- The turning catch inside a generator's door. A quarter turn of the handle brings it behind a fixed steel keeper and pulls the door 4 mm into its seal.
- Datum: spindle axis. Angles run anticlockwise from the direction of the keeper, seen from outside.
- Spindle: 8 mm square, ending 4.5 mm past the handle's shoulder, with an M5 thread in its end. The shoulder is level with the keeper's inner face.
- The keeper's edge is 30 mm from the axis. The cam closes from 90° to 0°.
- Closed stop: 22 mm toward the keeper, its face 12 mm to the clockwise side. Open stop: its face lies on the 228° line, 26 mm out.
- When locked, a lock tongue's tip stands 40 mm out at 138° and must block opening.
- Seal load at the keeper: 140 N.
- Outdoors, rain; 4,800 a year.

This part rubs on the keeper at every closing, and a coating would wear off. I laser cut it from 5 mm stainless 304, grind the ramp, then tumble and passivate it.

The arm is 24 wide and reaches 52 from the spindle, so it overlaps the keeper by 22. The ramp rises 4.5 over 18, enough for the seal's 4. The last 6 of the width is flat. The closed door rests on that flat, so the seal can't push the cam open.

A tail at 138°, 10 wide and 44 long, does two jobs. It meets the open stop after 90°, and the lock's tongue blocks it end-on. A forced handle then pushes straight at the lock's axis and doesn't turn it.

The square hole has 0.2 of play. At 5 thick, the cam stands 0.5 proud of the spindle, so the end screw clamps it to the shoulder. With the load at the tip, bending beside the hole is 140 x 48 / 66 mm³ = 102 MPa.

The model, in build123d:

```python
"""Latch cam."""

import math
from build123d import *

X = Vector(1, 0, 0)
CUT = Mode.SUBTRACT
LOCK_X = -54
SQUARE = 8
CAM_L = 52
CAM_W = 24
CAM_T = 5
CAM_RAMP = 4.5
RAMP_W = 18
TONGUE_L = 36
CAM_TAIL = 44
TAIL_ANGLE = 180 + math.degrees(math.asin(TONGUE_L / LOCK_X))

with BuildPart() as part:
    with BuildSketch():
        with Locations(((CAM_L - CAM_W / 2) / 2, 0)):
            SlotOverall(CAM_L + CAM_W / 2, CAM_W)
        Rectangle(CAM_TAIL, 10, rotation=TAIL_ANGLE, align=(Align.MIN, Align.MAX))
        Rectangle(SQUARE + 0.2, SQUARE + 0.2, mode=CUT)
    extrude(amount=-CAM_T)
    with BuildSketch(Plane.YZ.offset(CAM_L / 2)):  # the ramp that draws the door onto its seal
        Polygon((-CAM_W / 2, -CAM_RAMP), (RAMP_W - CAM_W / 2, 0), (-CAM_W / 2, 0), align=None)
    extrude(amount=CAM_L / 2, dir=X, mode=CUT)

result = part.part
```
